- Job: turn a row of white LEDs into one even line of light in a small robot's nose.
- Opening: 41.2 x 4.2 mm with round ends, level and centred, in a wall 2.5 mm thick.
- The wall is curved. At the opening's height its outside follows |x/70.3|^2.95 + |y/103.7|^2.95 = 1, in mm from the robot's middle, and it leans outward by about 2 mm in 9 mm of height.
- Behind it, the LED board's front face lies at y = 94 mm on the same scale, on two 5.8 mm pillars at x = ±29 mm.
- It must not come loose when a dog noses it, up to 20 N, and is fitted from inside.
- Dry rooms; 50 a year.

The face has to follow a wall that curves and leans, and a step is needed behind it. Flat sheet gives neither, so I print the bar in translucent resin, which also scatters the light.

The bar is 41 x 4 mm, with 0.1 mm of room all round in the opening. Its face stands 0.2 mm proud of the skin.

Behind the wall it widens to a flange of 46 x 9 mm, 1.5 mm thick, shaped to the wall's inside with 0.1 mm left for glue. A nose pushes it inward, against the glue: 20 N over the flange's ring of about 230 mm² is under 0.1 MPa.

The flange ends 3 mm short of the pillars. At the middle about 5.5 mm remains between it and the LED board, in which the LEDs' light spreads before it reaches the diffuser.

The part in CadQuery (millimetres):

```python
"""Light bar. A diffuser that stands 0.2 mm proud in the nose of the tub, the robot's lower body; its flange is glued behind the wall.
Drawn in its place in the robot: the nose points to -y, so the brief's y = 94 is y = -94 here, and z is the height above the floor."""

import math
import cadquery as cq

FAR = 130  # past every face of the body
WALL = 2.5  # shells and tub
FULL_FRONT, FULL_REAR = 2.95, 3.6  # how square the plan is; 2 is an ellipse
TUB = ((19, 50, 66, 74), (21.5, 58, 78, 82), (25, 63, 87, 87), (30, 66, 95, 91), (37, 68.5, 101, 94), (46, 70.5, 104, 96),
       (55, 73, 105.3, 97.5), (63, 77.5, 105.7, 98.8), (71, 84.2, 105.7, 99.8), (79, 90.5, 105.7, 100.6))
BAR_Z = 45
BAR_SIZE = (41, 4)


def plan(z, half, front, rear):
    """The body's outline at one height."""
    points = []
    for k in range(32):
        s, c = math.sin(k * math.pi / 16), math.cos(k * math.pi / 16)
        n, reach = (FULL_REAR, rear) if c > 0 else (FULL_FRONT, front)
        r = (abs(s) ** n + abs(c) ** n) ** (-1 / n)
        points.append(cq.Vector(half * r * s, reach * r * c, z))
    return cq.Wire.assembleEdges([cq.Edge.makeSpline(points, periodic=True, parameters=list(range(33)))])


def inward(rows, wall, columns=(1, 2, 3)):
    """The rows moved in by a wall's thickness, measured square to the skin."""
    near = [(rows[max(k - 1, 0)], rows[min(k + 1, len(rows) - 1)]) for k in range(len(rows))]
    return [[v - wall * math.hypot(1, (b[i] - a[i]) / (b[0] - a[0])) * (i in columns) for i, v in enumerate(row)] for row, (a, b) in zip(rows, near)]


def skin(rows, inset=0):
    return cq.Workplane(obj=cq.Solid.makeLoft([plan(*row) for row in inward(rows, inset)]))


def layer(rows, outer, inner):
    """What lies between two depths under the skin."""
    return skin(rows, outer).cut(skin(rows, inner))


def bar_prism(grow=0):
    """The bar's outline, drawn out through the nose."""
    return (
        cq.Workplane("XZ", origin=(0, -90, BAR_Z))
        .slot2D(BAR_SIZE[0] + 2 * grow, BAR_SIZE[1] + 2 * grow)
        .extrude(FAR - 90)
    )


bar = layer(TUB, -0.2, 3.5).intersect(bar_prism())
flange = layer(TUB, WALL + 0.1, WALL + 1.6).intersect(bar_prism(2.5))

result = bar.union(flange)
```
